This is the front member of a trolley's rectangular top frame. The casing of a hot oil bath stands on it with two of its four feet.

Datum: the middle of the frame's front edge, at its top face.

- The frame is 800 wide outside. Its side members are mild steel tube, 50 wide and 30 high, cut at 45° at the corners.
- Each foot has two M6 nuts fixed in its sole. The four nuts lie at x = ±241 and ±321, 25 behind the front edge.
- Each foot presses down with 550 N.
- Screws can be reached only from below. Under their heads lie thick washers, 17 wide and 3 thick.
- Frame and casing are both welded, so the nuts may be 2 mm out of place.
- Needed: 40 a year.

Matching the side members settles the outside: 50 × 30 tube in S235, 800 long, mitred at both ends. The mitres leave no open tube ends.

The screws should clamp one wall, not squeeze the tube. Each therefore has a 22 mm hole in the lower wall, through which head and washer pass, and an 11 mm hole in the upper wall, under which the washer bears. An M6 screw can shift by 2.5 in it, which covers the 2 mm error. The holes are drilled once the frame is welded.

The feet stand 94 from the side members' axes: 550 × 0.094 = 52 N m. With the holes taken off, the 1.5 wall leaves a modulus of about 1,420 mm³, and so about 36 MPa.

The model, in build123d:

```python
"""Front rail. The origin is the middle of the tube, 25 behind the brief's datum and 15 below it; y points to the back, z up."""

from build123d import *

TUBE_W, TUBE_H, TUBE_WALL, TUBE_R = 50, 30, 1.5, 4  # rectangular steel tube
TROLLEY_W = 800
FOOT_X = 281
FOOT_BOLT_PITCH = 80
FOOT_HOLE, FOOT_ACCESS = 11, 22  # drilled in the welded trolley; the screws float by 2.5 for the welded casing's feet
FOOT_BOLT_XS = [side * FOOT_X + way * FOOT_BOLT_PITCH / 2 for side in (-1, 1) for way in (-1, 1)]


def level(z):
    """Sketch plane in x and y, facing up."""
    return Plane.XY.offset(z)


def side(x):
    """Sketch plane in y and z, facing right."""
    return Plane.YZ.offset(x)


def rect(x0, x1, y0, y1, r=0):
    return [(x0, y0, r), (x1, y0, r), (x1, y1, r), (x0, y1, r)]


def centred(x, y, w, h, r=0):
    return rect(x - w / 2, x + w / 2, y - h / 2, y + h / 2, r)


def prism(plane, outline, depth, mode=Mode.ADD):
    """Extrudes an outline along the plane's normal; a third number at a corner is its radius."""
    with BuildSketch(plane) as face:
        Polygon(*[p[:2] for p in outline], align=None)
        for x, y, *radius in outline:
            if any(radius):
                fillet(face.vertices().sort_by_distance((x, y, 0))[0], *radius)
    extrude(face.sketch, depth, dir=plane.z_dir, mode=mode)


def cut_out(plane, outline, reach=5):
    prism(plane.offset(-reach), outline, 2 * reach, Mode.SUBTRACT)


def pierce(plane, centres, d, reach=5):
    with BuildSketch(plane) as holes:
        with Locations(*centres):
            Circle(d / 2)
    extrude(holes.sketch, reach, both=True, mode=Mode.SUBTRACT)


def tube(length, w=TUBE_W, h=TUBE_H):
    """Rectangular tube along x, about the origin."""
    prism(side(-length / 2), centred(0, 0, w, h, TUBE_R), length)
    prism(side(-length / 2), centred(0, 0, w - 2 * TUBE_WALL, h - 2 * TUBE_WALL, TUBE_R - TUBE_WALL), length, Mode.SUBTRACT)


def foot_holes():
    """The screws pass through the lower wall and bear inside the upper one."""
    pierce(level(TUBE_H / 2), [(x, 0) for x in FOOT_BOLT_XS], FOOT_HOLE)
    pierce(level(-TUBE_H / 2), [(x, 0) for x in FOOT_BOLT_XS], FOOT_ACCESS)


def mitred_tube(length):
    """A side of the top frame, long toward -y."""
    tube(length)
    for way in (-1, 1):
        end = way * length / 2
        cut_out(Plane.XY, [(end, -TUBE_W / 2), (end, TUBE_W / 2), (end - way * TUBE_W, TUBE_W / 2)], TUBE_H)


with BuildPart() as rail:
    mitred_tube(TROLLEY_W)
    foot_holes()

result = rail.part
```
